- Wall between a robot's wet mist unit and the dry column with its electronics; further up it closes the front of the neck.
- Datum: robot centre, x right, y toward the dry side, z from the ground, mm.
- Welded to the cradle floor (top at z 389) and to two side walls. Their inner faces are at x ±133.5 up to z 912, then curve in to ±59.5 at z 1,028 and above.
- Neck front: y 103 from z 1,028 up to a head plate whose underside is at z 1,180 there.
- Mist unit: back face at y 50, top at z 915.
- Connector through the wall at (−72.5, 848): body 40 x 22, floating 2 each way; M3 fixings at x −103.5 and −41.5.
- Dry side, M3, standing 10 off the wall's wet face (seats at y 63, the connector's too): board at (±45, 640 and 740), converter at (±39, 500).
- Splashes of weak hypochlorous acid.
- 120 a year.

Liquid must not find a way through, so the wall is a single sheet from the cradle floor to the head. It is 1.52 mm steel, laser-cut, bent twice and coated after welding, which also covers the seams.

The lower part stands at y = 53, 3 mm behind the mist unit. Above the unit it leans back by about 23 degrees to y = 103 and then runs upright as the neck's front. The outline follows the side walls, with the flare set 0.45 mm lower to leave a gap for the weld.

Board, converter and connector sit on eight clinched standoffs, 10 mm long with the sheet, so their seats are 8.5 mm off its dry face. These need no screw heads on the wet side. They are blind M3 x 10 standoffs, closed at the wet end: threaded right through, they would leave eight M3 holes along which liquid can creep to the dry side. At this length they have only about 4 mm of thread, so screws that stop short of its end are asked of the designers of what they carry: M3 x 5 through the 1.6 mm board, which go in by 3.4 mm, and M3 x 6 through the 3 mm feet of converter and connector, which go in by 3 mm. The model has the eight 4.2 mm holes that the standoffs fill. The only large opening is the connector's window, 46 x 28 mm. That is 3 mm of room all round a body that floats by 2 mm, and small enough for a soft seal to cover.

CAD program (build123d, mm):

```python
"""Bulkhead. The wall between the wet and the dry side; it goes on as the neck's front."""

import math
from build123d import *

SHEET = 1.52
STOUT = 3.04
PLATE = 4.76
FLOOR_Z = 70
FLOOR_TOP = FLOOR_Z + PLATE
FRAME_POST_L = 230
SLOT_POST_L = 57
DECK_Z = FLOOR_TOP + FRAME_POST_L
DECK_TOP = DECK_Z + PLATE
TOP_DECK_Z = DECK_TOP + SLOT_POST_L
TOP_DECK_TOP = TOP_DECK_Z + PLATE
SPACER_L = 15
CONVERTER_FIX = 39
TOWER_Z = TOP_DECK_TOP + SPACER_L
TOWER_FLOOR = TOWER_Z + STOUT
TOWER_X = 135
TOWER_BACK = 168
BULKHEAD_Y = 53
SHOULDER_Z, FLARE_ANGLE, FLARE_R, NECK_X, NECK_Y, NECK_Z = 912, 50, 115, 61, 103, 1028
WELD_GAP = 0.45
MIST_BOARD_Z = 690
MIST_BOARD_FIX = (45, 50)
STEP_UP_Z, CLINCH_STANDOFF = 500, (4.2, 10)
DOCK_X = -72.5
DOCK = (40, 26, 22)
DOCK_FIX = 31
DOCK_ROOM = 3
HEAD_Y, HEAD_Z, HEAD_TILT = 128, 1169, 31  # middle of its underside
TRAY_FLOOR = 9
TANK = (236, 196, 310)
TANK_TOP = TRAY_FLOOR + TANK[2]
PAD, PAD_SQUEEZE = (44, 66, 10), 3  # foam between the mist unit's tank and chamber, and its squeeze
CHAMBER = (154, 176, 110)
CHAMBER_Z = TANK_TOP + PAD[2] - PAD_SQUEEZE
GASKET_T, GASKET_SQUEEZE = 3, 1  # between the chamber and the deck over it, and its squeeze
MIST_DECK, MIST_DECK_Z = (230, 244, 10), CHAMBER_Z + CHAMBER[2] + GASKET_T - GASKET_SQUEEZE
MIST_DECK_TOP = MIST_DECK_Z + MIST_DECK[2]
DOCK_Z = MIST_DECK_TOP + DOCK[2] / 2
DOWN = (Align.CENTER, Align.CENTER, Align.MAX)
X, Y, Z = Vector(1, 0, 0), Vector(0, 1, 0), Vector(0, 0, 1)
SIDES = (1, -1)


def tan(degrees):
    return math.tan(math.radians(degrees))


def corners(x, y):
    return [(x * a, y * b) for b in SIDES for a in SIDES]


def aim(at, way):
    """A place at a point, with its z along way."""
    return Location(Plane(at, z_dir=way))


def drilled(places, d, depth):
    """Holes that go down from each place."""
    with Locations(*places):
        Cylinder(d / 2, depth, align=DOWN, mode=Mode.SUBTRACT)


def bent_strip(points, radii, t):
    """Section of a bent sheet: one skin runs through points, the metal lies to its left, and radii are the bends' inner ones."""
    path = [Vector(p) for p in points]
    lefts = [Z.cross((b - a).normalized()) for a, b in zip(path, path[1:])]
    mitres = [lefts[0], *((a + b) / (1 + a.dot(b)) for a, b in zip(lefts, lefts[1:])), lefts[-1]]
    other = [p + m * t for p, m in zip(path, mitres)]
    with BuildSketch(mode=Mode.PRIVATE) as section:
        Polygon(*path, *other[::-1], align=None)
        for k, r in enumerate(radii, 1):
            inner, outer = (other[k], path[k]) if lefts[k - 1].cross(lefts[k]).Z > 0 else (path[k], other[k])
            for corner, radius in ((inner, r), (outer, r + t)):
                fillet(section.vertices().sort_by_distance(corner)[0], radius)
    return section.sketch


FLARE_Z = SHOULDER_Z + (TOWER_X - NECK_X) / tan(FLARE_ANGLE)  # where the flare's line meets the neck's
STANDOFFS = [(x, MIST_BOARD_Z + z) for x, z in corners(*MIST_BOARD_FIX)] + [(CONVERTER_FIX * s, STEP_UP_Z) for s in SIDES] + [(DOCK_X + DOCK_FIX * s, TOWER_FLOOR + DOCK_Z) for s in SIDES]


def under_head(y):
    return HEAD_Z + (HEAD_Y - y) * tan(HEAD_TILT)


def column_outline(inset, drop, bottom, top):
    """The column seen from behind, inset from its outside, with the flare lowered by drop."""
    lower = inset * tan(FLARE_ANGLE / 2) + drop
    half = [(TOWER_X - inset, TOWER_Z), (TOWER_X - inset, SHOULDER_Z - lower), (NECK_X - inset, FLARE_Z - lower), (NECK_X - inset, under_head(0))]
    with BuildSketch(mode=Mode.PRIVATE) as outline:
        Polygon(*half, *[(-x, z) for x, z in half[::-1]], align=None)
        for (x, z), radius in ((half[1], 2 * SHEET), (half[2], FLARE_R + inset)):
            fillet([outline.vertices().sort_by_distance((x * s, z))[0] for s in SIDES], radius)
        with Locations((0, (bottom + top) / 2)):
            Rectangle(3 * TOWER_X, top - bottom, mode=Mode.INTERSECT)
    return outline.sketch


top = under_head(NECK_Y + SHEET) - STOUT / math.cos(math.radians(HEAD_TILT))
with BuildPart() as wall:
    extrude(Plane.YZ * bent_strip([(NECK_Y, top), (NECK_Y, NECK_Z), (BULKHEAD_Y, SHOULDER_Z), (BULKHEAD_Y, TOWER_FLOOR)], [SHEET] * 2, SHEET), TOWER_X, both=True)
    extrude(Plane.XZ * column_outline(SHEET, WELD_GAP, TOWER_Z, top + 1), TOWER_BACK, both=True, mode=Mode.INTERSECT)
    drilled([aim((x, BULKHEAD_Y, z), -Y) for x, z in STANDOFFS], CLINCH_STANDOFF[0], SHEET)  # filled by blind standoffs, closed at the wet end
    with BuildSketch(Plane((DOCK_X, BULKHEAD_Y, TOWER_FLOOR + DOCK_Z), -X, Y)):
        RectangleRounded(DOCK[0] + 2 * DOCK_ROOM, DOCK[2] + 2 * DOCK_ROOM, 2)
    extrude(amount=SHEET, mode=Mode.SUBTRACT)

result = wall.part
```
